- Brings three phases at 200 V and protective earth into a servo motor; IP67; 20,000 a year.
- Datum: centre of its seat, z up, x along the row of contacts.
- Housing: flat seat, lead slot 14 x 7 with corners of 2.5, blind M2 threads, 3.1 deep, at x = ±11.
- Gasket: 16.8 x 9.8 outside, 1.3 wide, 1.5 thick, to be pressed by 20% with room to bulge.
- Contacts: four at a pitch of 3, pressed in from below after crimping. Barrel 1.8 x 2.2; root 1.4 x 1.6; above the barrel 5.9, the earth pin 6.9.
- Plug: needs an opening of 12.5 x 5.5, must fit one way only, and has screws at (-11, 6) and (11, -6). Its seal needs two slots 14.5 x 1.4, 1.5 deep, at y = ±4.9.
- Creepage at least 3.5 between poles and 2.5 to the housing.
- No more than 12 high.

Small walls, cells and insulation in one piece call for moulding; the PBT is a flame-retardant grade with glass for stiffness.

At a pitch of 3, flat plastic can't give the creepage. Above, partitions 1.5 high stand between the pins. Below, each crimp has its own cell in a skirt that reaches 2.5 into the slot. That makes about 4 between poles and 2.8 to the housing. The skirt, 0.1 clear all round, also locates the socket.

Each barrel stops at the cell's roof, 1.6 up, and its root grips a hole of 1.35. The pins end at 7.5 and 8.5, below the shroud's rim at 9.2, which guards them from knocks. A rib off centre in the shroud keys the plug.

The gasket's pocket is 1.2 deep and lies inside the screws, so their holes need no seal. Round lobes at the ends give the sunk screw heads a wall.

The part in build123d (millimetres):

```python
"""Power socket."""

from build123d import *

M2_CLEAR = 2.3
SHELL_DRAFT = 0.6
MOULD_DRAFT = 1
SOCKET_GASKET_T = 1.5
SQUEEZE = 0.2
SEAL_POCKET_DEPTH = SOCKET_GASKET_T * (1 - SQUEEZE)
SEAL_W = 1.3
SEAL_INSET = 0.1
SEAL_ROOM = 0.2
POWER_SEAL_ROOM = 0.5  # the skirt closes this pocket on the inside, so the gasket bulges outward
LEAD_SLOT_L = 14
LEAD_SLOT_W = 7
LEAD_SLOT_R = 2.5
POWER_L, POWER_W, POWER_H, POWER_R = 26.5, 17, 4.5, 1
POWER_SCREW_X, POWER_LOBE_D, POWER_SINK_D, POWER_SINK_DEPTH = 11, 9.2, 5, 2
POWER_TOWER = (14.2, 7.2, 4.7, 0.9)  # length, width, height, corner radius
POWER_PLUG_HOLES = [(-POWER_SCREW_X, 6), (POWER_SCREW_X, -6)]
POWER_SLOT_L, POWER_SLOT_W, POWER_SLOT_Y = 14.5, 1.4, 4.9
TOWER_WALL, PLUG_HOLE_D, SEAL_SLOT_DEPTH = 0.85, 1.8, 1.5
SKIRT_L, SKIRT_PLAY = 2.5, 0.2
PARTITION_T, PARTITION_H, CELL_L, CELL_ROOF = 0.8, 1.5, 4.8, 1.6
CONTACT_PITCH, CONTACT_FLOOR = 3, 3.2
POWER_CONTACT_XS = [CONTACT_PITCH * (k - 1.5) for k in range(4)]
POWER_CONTACT = (1.2, 5.9, 1.4, 1.8, 1)
ROOT_PRESS = 0.05
LEAD_SLOT = (LEAD_SLOT_L, LEAD_SLOT_W, LEAD_SLOT_R)


def around(opening, margin):
    """The outline that lies so far outside an opening of (length, width, corner radius)."""
    length, width, radius = opening
    with BuildSketch() as outline:
        RectangleRounded(length + 2 * margin, width + 2 * margin, radius + margin)
    return outline.sketch


def seal_pocket(opening, room=SEAL_ROOM):
    return around(opening, SEAL_INSET + SEAL_W + room)


def power_outline():
    with BuildSketch() as outline:
        RectangleRounded(POWER_L, POWER_W, POWER_R)
        with GridLocations(2 * POWER_SCREW_X, 0, 2, 1):
            Circle(POWER_LOBE_D / 2)
    return outline.sketch


def tower(size, foot, key_x):
    """The shroud round the contacts, with a rib inside that keys the plug."""
    length, width, height, radius = size
    with BuildPart() as shroud:
        with BuildSketch(Plane.XY.offset(foot)):
            RectangleRounded(length, width, radius)
        extrude(amount=height, taper=SHELL_DRAFT)
        chamfer(shroud.edges().group_by(Axis.Z)[-1], 0.25)
    with BuildPart() as mouth:
        with BuildSketch(Plane.XY.offset(foot + height)):
            RectangleRounded(length - 2 * TOWER_WALL, width - 2 * TOWER_WALL, radius / 2)
            with Locations((key_x, width / 2 - TOWER_WALL)):
                Rectangle(1, 1.4, mode=Mode.SUBTRACT)
        extrude(amount=CONTACT_FLOOR - foot - height, taper=SHELL_DRAFT)
    return shroud.part, mouth.part


shroud, mouth = tower(POWER_TOWER, POWER_H, CONTACT_PITCH)
with BuildPart() as socket:
    extrude(power_outline(), POWER_H, dir=(0, 0, 1), taper=MOULD_DRAFT)
    add(shroud)
    add(mouth, mode=Mode.SUBTRACT)
    with BuildSketch(Plane.XY.offset(CONTACT_FLOOR)):
        with GridLocations(CONTACT_PITCH, 0, len(POWER_CONTACT_XS) - 1, 1):
            Rectangle(PARTITION_T, POWER_TOWER[1] - TOWER_WALL)
    extrude(amount=PARTITION_H)
    with BuildSketch(Plane.XY.offset(POWER_H)):
        with GridLocations(0, 2 * POWER_SLOT_Y, 1, 2):
            SlotOverall(POWER_SLOT_L, POWER_SLOT_W)
    extrude(amount=-SEAL_SLOT_DEPTH, mode=Mode.SUBTRACT)
    with Locations((0, 0, POWER_H)):
        with GridLocations(2 * POWER_SCREW_X, 0, 2, 1):
            CounterBoreHole(M2_CLEAR / 2, POWER_SINK_D / 2, POWER_SINK_DEPTH)
        with Locations(*POWER_PLUG_HOLES):
            Hole(PLUG_HOLE_D / 2, POWER_H - 1.3)
    # pocket for the gasket, and a skirt that locates the socket and has a cell for each crimp
    extrude(seal_pocket(LEAD_SLOT, POWER_SEAL_ROOM), SEAL_POCKET_DEPTH, mode=Mode.SUBTRACT)
    with BuildSketch(Plane.XY.offset(SEAL_POCKET_DEPTH)):
        add(around(LEAD_SLOT, -SKIRT_PLAY / 2))
    extrude(amount=-SEAL_POCKET_DEPTH - SKIRT_L, taper=MOULD_DRAFT)
    with BuildSketch(Plane.XY.offset(-SKIRT_L)):
        with GridLocations(CONTACT_PITCH, 0, len(POWER_CONTACT_XS), 1):
            SlotOverall(CELL_L, CONTACT_PITCH - PARTITION_T, rotation=90)
    extrude(amount=SKIRT_L + CELL_ROOF, taper=SHELL_DRAFT, mode=Mode.SUBTRACT)
    with GridLocations(CONTACT_PITCH, 0, len(POWER_CONTACT_XS), 1):
        Hole((POWER_CONTACT[2] - ROOT_PRESS) / 2)

result = socket.part
```
